This piece turns a motor's rotation into the steps of a toy robot's left leg. Datum: the crankshaft's axis; x is measured outward from the robot's middle, y to the back, z up.

- Shaft: steel hexagon, 3 mm across flats, corners toward ±y. From x = 15.5 to its end at 21.5 it is round, 2.7 mm and knurled.
- Bearing in the gear case: 6.2 mm bore, x = 10.1 to 17.1. A 5.2 mm coil spring presses on this piece's inner end, at x = 9.7.
- Leg, inner half: 12.15 mm bore, x = 17.3 to 21.3, centred at z = 2.7.
- Levelling link: 8.12 mm eye, x = 22.9 to 25.3, centred at y = 1.4, z = 3.05.
- Leg, outer half: 4.66 mm bore from x = 25.6, centred at z = 2.7.
- Torque up to 0.075 N m.
- When a child tugs the foot, the leg pulls outward with about 100 N and must stay on.
- The leg is closed round this piece before both go on the shaft.

Four bearings on three axes, and a grip on the shaft, would be a small assembly in metal. Moulded in acetal they are one piece, which is also its own plain bearing.

From the inside out come a 6 mm hub, a 12 mm eccentric for the leg, a 14 mm flange, an 8 mm journal for the link and a 4.4 mm pin for the leg's outer half. The flange is 1.4 mm thick and stands 1 mm over the eccentric all round. It lies inside the closed leg, so the leg can't slide off.

The hexagon grips over 4 mm, carries the torque and sets the angle. At full torque the eccentric pushes with 0.075/0.0027 = 28 N. The knurled end, pressed in a 2.66 mm bore, holds the crank on the shaft; that grip has to be pulled on samples.

Five blind holes in the eccentric and one in the outer pin thin the plastic under those two running faces, against sink marks. The link's journal stays up to 4.6 mm thick beside the pin's hole and can sink there; its roundness has to be measured on samples, for the link has only 0.12 mm of play.

CAD program (build123d, mm):

```python
"""Crank left."""

import math
from functools import cache
from build123d import *

DRAFT = 1.5  # degrees on the five holes in the eccentric
PIN_DRAFT = 0.6  # degrees on hub, eccentric, flange, journal, outer pin and the pin's hole
PRESS = 0.04  # interference of a plastic hub on a shaft; a knurl's crests add 0.16, and are not drawn
THROW = 2.7
SHAFT_AF, SHAFT_L, HEX_GRIP = 3, 43, 4
KNURL_D, KNURL_L = 2.7, 6  # the ends of the crankshaft
HUB_D, HUB_X, ECCENTRIC_D, LINK_JOURNAL_D, CRANK_PIN_D = 6, 9.7, 12, 8, 4.4
LEG_X, LINK_X, LINK_T, CRANK_END_X = 17.3, 22.9, 2.4, 29.5
CRANK_FLANGE_D, CRANK_FLANGE_X = 14, (21.4, LINK_X - 0.1)  # it lies inside the leg, and keeps the leg on
LINK_THROW = (1.4, THROW + 0.35)  # the link's eccentric, with the leg's at (0, THROW): it keeps the sole level


def point(axis, along, u, v):
    """The point at that place along the axis; u and v are the other two coordinates, in the order x, y, z."""
    place = [u, v]
    place.insert("XYZ".index(axis), along)
    return Vector(*place)


def slope(degrees):
    return math.tan(math.radians(degrees))


def turn(u, v, degrees, about=(0, 0)):
    """u, v turned anticlockwise, then measured from about."""
    c, s = math.cos(math.radians(degrees)), math.sin(math.radians(degrees))
    return about[0] + u * c - v * s, about[1] + u * s + v * c


def outline(corners, axis, along, grow=0):
    """A closed outline square to the axis through corners (u, v) or (u, v, radius), moved outward by grow."""
    spots = [Vector(*c[:2]) for c in corners]
    hand = math.copysign(1, sum(a.cross(b).Z for a, b in zip(spots, spots[1:] + spots[:1])))
    runs = []
    for k, corner in enumerate(corners):
        come, go = (spots[k] - spots[k - 1]).normalized(), (spots[(k + 1) % len(spots)] - spots[k]).normalized()
        out = Vector(come.Y + go.Y, -come.X - go.X) * (hand / (1 + come.dot(go)))
        tip, convex = spots[k] + out * grow, math.copysign(1, come.cross(go).Z * hand)
        if len(corner) > 2 and corner[2]:
            radius = max(corner[2] + grow * convex, 0.2)
            back = radius * math.sqrt((1 - come.dot(go)) / (1 + come.dot(go)))
            runs.append([tip - come * back, tip - (out - out.normalized()) * (radius * convex), tip + go * back])
        else:
            runs.append([tip])
    runs, edges = [[point(axis, along, p.X, p.Y) for p in run] for run in runs], []
    for run, following in zip(runs, runs[1:] + runs[:1]):
        if len(run) > 1:
            edges.append(Edge.make_three_point_arc(*run))
        if (following[0] - run[-1]).length > 1e-5:
            edges.append(Edge.make_line(run[-1], following[0]))
    return Wire(edges)


def prism(corners, axis, start, end, draft=0, grow=0):
    """The outline drawn along the axis; it narrows from start to end by the draft."""
    first = outline(corners, axis, start, grow)
    if not draft:
        return Solid.extrude(Face(first), point(axis, end - start, 0, 0))
    return Solid.make_loft([first, outline(corners, axis, end, grow - abs(end - start) * slope(draft))], ruled=True)


def turned(profile, axis, at=(0, 0), side=0):
    """The profile (radius, place along the axis) revolved about the axis through at; with side, only the half toward -y or +y."""
    radial = Vector(0, 0, 1) if axis == "X" else Vector(1, 0, 0)
    way = point(axis, 1, 0, 0)
    face = Face(Wire.make_polygon([point(axis, along, *at) + radial * r for r, along in profile]))
    return Solid.revolve(face, 180 if side else 360, Axis(point(axis, 0, *at), way * (way.cross(radial).Y * side or 1)))


def pin(axis, at, start, end, d, draft=0, lead=0):
    """A round pin or hole of diameter d at start, which narrows toward end by the draft; lead chamfers that end."""
    tip = d / 2 - abs(end - start) * slope(draft)
    nose = [(tip, end - math.copysign(lead, end - start)), (tip - lead, end)] if lead else [(tip, end)]
    return turned([(0, start), (d / 2, start), *nose, (0, end)], axis, at)


def hexagon(across_flats):
    return [turn(across_flats / math.sqrt(3), 0, 60 * k) for k in range(6)]


@cache
def crank_outside():
    """The left crank about x, its eccentric up: hub, the leg's eccentric, flange, the link's eccentric, and the pin for the leg's outer half."""
    with BuildPart() as crank:
        add(pin("X", (0, 0), LEG_X, HUB_X, HUB_D + 0.08, PIN_DRAFT, 0.3))
        add(pin("X", (0, THROW), CRANK_FLANGE_X[0], LEG_X, ECCENTRIC_D, PIN_DRAFT, 0.2))
        add(pin("X", (0, THROW), *CRANK_FLANGE_X, CRANK_FLANGE_D, PIN_DRAFT))
        add(pin("X", LINK_THROW, CRANK_FLANGE_X[1], LINK_X + LINK_T + 0.1, LINK_JOURNAL_D, PIN_DRAFT, 0.3))
        add(pin("X", (0, THROW), LINK_X, CRANK_END_X, CRANK_PIN_D, PIN_DRAFT, 0.3))
        add(pin("X", (0, THROW), SHAFT_L / 2 + 1.3, CRANK_END_X + 1, 1.6, -PIN_DRAFT), mode=Mode.SUBTRACT)
    return crank.part


@cache
def crank_inside():
    """The shaft's hexagon carries the torque and sets the crank's angle; its knurled end holds the crank on."""
    shoulder = SHAFT_L / 2 - KNURL_L
    with BuildPart() as room:
        add(pin("X", (0, 0), shoulder - HEX_GRIP, HUB_X - 1, SHAFT_AF * 1.18, -1))
        add(prism(hexagon(SHAFT_AF - PRESS), "X", HUB_X, shoulder + 0.3))
        add(pin("X", (0, 0), shoulder, SHAFT_L / 2, KNURL_D - PRESS))
        add([pin("X", turn(0, 3.9, 52 * k, (0, THROW)), LEG_X, CRANK_FLANGE_X[0], 2.1, DRAFT) for k in range(-2, 3)])  # coring
    return room.part


outside = crank_outside()
inside = crank_inside()

with BuildPart() as piece:
    add(outside)
    add(inside, mode=Mode.SUBTRACT)

result = piece.part
```
